On an optical power meter's port, this piece draws a removable adapter down onto a fixed bush and is undone by hand for cleaning, outdoors and often; 4,000 are needed a year. Heights count from the floor of the port's recess: the bush has an M14 × 0.75 thread from 1.5 to 5 mm, and the adapter's rim, 13 mm across, lies on it from 5 to 6.2 mm. Above the rim rises the adapter's M8 thread, which starts at 7.5 mm and must stay wholly free for bulky plug nuts, with a soft dust cap 9.4 mm across that reaches down to the rim, while round the bush a square wall 18.4 mm wide inside rises to 2.8 mm from a floor at 1.5 mm.

A union nut does this: it turns on the bush while its lip presses the adapter down. I turn it from free-cutting brass and nickel-plate it against wear and weather.

The thread runs from 1.8 to 4.9 mm, about three and a half turns on the bush, which is enough for finger force. Above it a relief 14.2 mm across lets the tool run out and clears the 13 mm rim. The lip has a 10.4 mm bore, so it overlaps the rim by 1.3 mm all round and still passes the dust cap with 0.5 mm to spare. It is 0.9 mm thick and ends at 7.1 mm, below the start of the M8 thread.

The outside is 17 mm across, which leaves 0.7 mm to the square wall. Almost 4 mm of knurled edge stands above that wall for the fingers. Both outer edges have 0.4 mm chamfers.

CAD program (FreeCAD, mm):

```python
"""Low ring."""

import FreeCAD as App
import Part
from FreeCAD import Vector

BODY_D = 14
RELIEF_W = 1.3
RIM_TOP = 6.2
NUT_D = 17
NUT_LOW = 1.8
LOW_NUT_TOP = 7.1
NUT_LIP = 10.4
NUT_CHAMFER = 0.4


def turned(*points):
    """Revolves a half section of (diameter, z) points."""
    section = [Vector(d / 2, 0, z) for d, z in points]
    face = Part.Face(Part.makePolygon(section + section[:1]))
    return face.revolve(Vector(0, 0, 0), Vector(0, 0, 1), 360)


top = LOW_NUT_TOP

# A union nut: undone, it frees the adapter and bares the window of the meter's photodiode. Knurled outside and M14 x 0.75 inside, both drawn plain
c, relief = NUT_CHAMFER, RIM_TOP - RELIEF_W
result = turned(
    (BODY_D, NUT_LOW), (NUT_D - 2 * c, NUT_LOW), (NUT_D, NUT_LOW + c), (NUT_D, top - c), (NUT_D - 2 * c, top),
    (NUT_LIP, top), (NUT_LIP, RIM_TOP), (BODY_D + 0.2, RIM_TOP), (BODY_D + 0.2, relief), (BODY_D, relief),
)
Part.show(result)
```
